Sliding blocks on a sprue picker's beam are locked by hand levers. Under each lever a small plate bridges from the block to the beam's rail and presses on both.

Datum: the axis of the lever's M6 stud.
- Block: a landing from 6 to 13 mm on one side of the axis, with a fence 13.2 mm from it. The fence must keep the plate from turning with the lever. The block is 24 mm long.
- Rail: a flange at the same height, starting 5 mm from the axis on the other side.
- The lever pulls 4.2 kN. The plate must not stay bent.
- Users loosen and tighten it often, with bare hands near its edges.
- Three per robot, so 900 a year.

This is a short beam loaded in its middle. The landings' centres are 18.5 mm apart, so 4.2 kN bends the plate with 19.4 N·m. The weakest section is beside the stud's hole, where 17.4 mm of width is left. At 6 mm thick that gives 186 MPa, well under S355's yield. At 4 mm it would be 420 MPa, and the plate would stay bent.

The outline is 24 x 26 mm: as long as the block, and reaching 13 mm to each side of the stud. That leaves 0.2 mm to the fence, so a straight edge stops it from turning. Turned half round or upside down, the shape is the same. A quarter turn off, it still goes on, but then lies 1.2 mm from the fence and turns by 8 degrees or more before it catches. So the 26 mm must run from block to rail.

It is laser cut with a 6.6 mm hole and 4 mm corners. Tumbling takes the sharpness off the edges, and blackening adds no thickness.

The model, in build123d:

```python
"""Clamp plate. Bears on heel and rail flange, with the lever's stud between them."""

from build123d import *

X, Y, Z = Vector(1, 0, 0), Vector(0, 1, 0), Vector(0, 0, 1)
CUT = Mode.SUBTRACT
CLEAR = {3: 3.4, 4: 4.5, 5: 5.5, 6: 6.6, 8: 9, 10: 11, 12: 13.5, 16: 17.5}
BRIDGE_T = 24
LEVER_Y = 93
HEEL_Y = (80, 87)
CLAMP_T = 6


def at(point, way=Z, across=None):
    """A place whose Z points along way."""
    return Location(Plane(origin=point, z_dir=way, x_dir=across or (Y if abs(way.X) > 0.9 else X)))


def both(half, middle=0):
    return middle - half, middle + half


def rod(d, start, way, length, mode=Mode.ADD):
    with Locations(at(start, way)):
        Cylinder(d / 2, length, align=(Align.CENTER, Align.CENTER, Align.MIN), mode=mode)


def disc(d, z0, z1, mode=Mode.ADD):
    rod(d, (0, 0, z0), Z, z1 - z0, mode)


def outline(plane, *corners):
    """A sketch through corners (u, v), or (u, v, radius) where one is rounded."""
    points = [c[:2] for c in corners]
    if sum(a[0] * b[1] - a[1] * b[0] for a, b in zip(points, points[1:] + points[:1])) < 0:
        points.reverse()
    with BuildSketch(plane) as sketch:
        Polygon(*points, align=None)
        for u, v, radius in (c for c in corners if len(c) > 2 and c[2]):
            fillet(sketch.vertices().sort_by_distance((u, v, 0))[0], radius)
    return sketch.sketch


def oblong(plane, us, vs, radius=0):
    return outline(plane, (us[0], vs[0], radius), (us[1], vs[0], radius), (us[1], vs[1], radius), (us[0], vs[1], radius))


with BuildPart() as plate:
    extrude(oblong(Plane.XY, both(BRIDGE_T / 2), both(LEVER_Y - HEEL_Y[0]), 4), CLAMP_T)
    disc(CLEAR[6], 0, CLAMP_T, CUT)

result = plate.part
```
